In a bracelet's hidden joint, a tongue 1.1 mm wide turns between two cheeks of 1.1 mm, with a 0.1 mm gap on each side, so the stack is 3.5 mm across. All three are round-ended castings, 1.5 mm in outside diameter, which yield at about 150 MPa and will be drilled to suit this part. It is the joint's axle and must stay fast in the cheeks while the tongue swings 32°. The usual tug is 30 N, but a snag brings 96 N. It goes in from the lower side, and nothing may show on the upper one. Sweat and soap reach it, and it must contain no nickel. With sixteen joints in each of 600 bracelets, 9,600 are used a year.

The diameter is a balance between the pin and the eye round it. I take 0.7 mm, in a 0.75 mm hole. At 96 N, of which 55 N falls on its short end in the upper cheek, the pin sees 55 / 0.385 = 143 MPa in shear, and the tongue's eye 96 / (1.1 × 0.75) = 116 MPa. A 0.9 mm pin in a 0.95 mm hole would leave the eye only 0.605 mm² and raise it to 159 MPa, past yield.

The length is 2.9 mm. From the lower cheek's outer side that crosses cheek, gaps and tongue and goes 0.5 mm into the upper cheek, where 0.6 mm of metal covers it.

It is a plain cylinder, sawn from hard-drawn phosphor bronze wire: no head to hide, and one length for every joint. A laser weld at the lower end fixes it, and leaves the rest of the wire hard.

CAD program (CadQuery, mm):

```python
"""Hinge pin."""

import cadquery as cq

PIN_D = 0.7
PIN_L = 2.9

result = cq.Workplane("XY").circle(PIN_D / 2).extrude(PIN_L)
```
